- Adjustable end stop of an air slide; it carries the bumper that the moving block strikes.
- Datum: the screw's inner end, z 0, with z pointing out of the machine.
- Aluminium plate tapped M14 × 1.5 right through, from z −0.5 to z 14.5.
- Thin lock nut, 6 mm thick, on the plate's outer face.
- The user can turn the screw 5 mm further in, and the nut must still be filled.
- Polyurethane bumper, 10 mm in diameter and 17 mm long, glued only at the end away from the block. Its tip stands at z −3, and it swells to about 10.4 mm under the blow.
- Peak force 3.7 kN outward, five million times.
- Set with a 6 mm hexagon key from outside.
- 2,000 a year are needed.

Plate, nut and adjustment add up to 14.5 + 6 + 5 = 25.5 mm. With a 0.9 mm end chamfer, 27 mm of length keeps the nut filled.

The bumper needs a 14 mm deep pocket. At 10.5 mm in diameter it leaves room for the swelling, and its mouth is broken so that the plastic is not cut.

That pocket leaves only about 0.8 mm of wall under the thread. The blow lands on the pocket's floor while the plate holds the thread ahead of it, so the wall is in tension: 3,700 N over about 29 mm² is 126 MPa, and the nut's preload comes on top. With millions of blows I want a strong steel here, so the screw is turned from heat-treated 42CrMo4 and nickel plated.

The key's socket is 6 mm deep, over a drilled hole of 8 mm. Nearly 4 mm of solid steel remains between the drill's tip and the pocket's floor.

CAD program (FreeCAD, mm):

```python
"""Stop screw. The bumper's pocket opens at z = 0; its mouth is broken, for the bumper bulges over it."""

import math
import FreeCAD as App
import Part
from FreeCAD import Vector

STOP_THREAD_D = 14
EDGE = 0.3
LEAD_IN = 0.5
DRILL_POINT = 140
KEY, KEY_PILOT = 6, 6.1  # for a 6 mm ISO 2936 key; the drilled hole is a little wider than the flats
STOP_L, STOP_CHAMFER = 27, 0.9
STOP_KEY_DEPTH, STOP_KEY_DRILLED = 6, 8
POCKET_D, POCKET_DEPTH = 10.5, 14  # the bumper is glued to its floor only, and has room to swell


def point_length(d):
    """Length of a drill's point."""
    return d / 2 / math.tan(math.radians(DRILL_POINT / 2))


def plain_hole(d, depth, mouth=EDGE, pointed=False):
    """A hole down from z = 0 with a chamfered mouth."""
    r = d / 2
    down = Vector(0, 0, -1)
    hole = Part.makeCone(r + mouth, r, mouth, Vector(0, 0, 0), down)
    hole = hole.fuse(Part.makeCylinder(r, depth - mouth, Vector(0, 0, -mouth), down))
    if pointed:
        hole = hole.fuse(Part.makeCone(r, 0, point_length(d), Vector(0, 0, -depth), down))
    return hole


def hexagon(across_flats, z):
    r = across_flats / 2 / math.cos(math.radians(30))
    corners = [Vector(r * math.cos(math.radians(60 * i)), r * math.sin(math.radians(60 * i)), z) for i in range(6)]
    return Part.Face(Part.makePolygon(corners + corners[:1]))


def rims(part, d):
    """The circular edges of one diameter."""
    return [e for e in part.Edges if isinstance(e.Curve, Part.Circle) and abs(e.Curve.Radius - d / 2) < 1e-4]


screw = Part.makeCylinder(STOP_THREAD_D / 2, STOP_L)
screw = screw.makeChamfer(STOP_CHAMFER, rims(screw, STOP_THREAD_D))

pocket = plain_hole(POCKET_D, POCKET_DEPTH).rotated(Vector(0, 0, 0), Vector(1, 0, 0), 180)
screw = screw.cut(pocket)

key_hole = plain_hole(KEY_PILOT, STOP_KEY_DRILLED, LEAD_IN, pointed=True).translated(Vector(0, 0, STOP_L))
screw = screw.cut(key_hole)
screw = screw.cut(hexagon(KEY, STOP_L - STOP_KEY_DEPTH).extrude(Vector(0, 0, STOP_KEY_DEPTH)))

result = screw.removeSplitter()
Part.show(result)
```
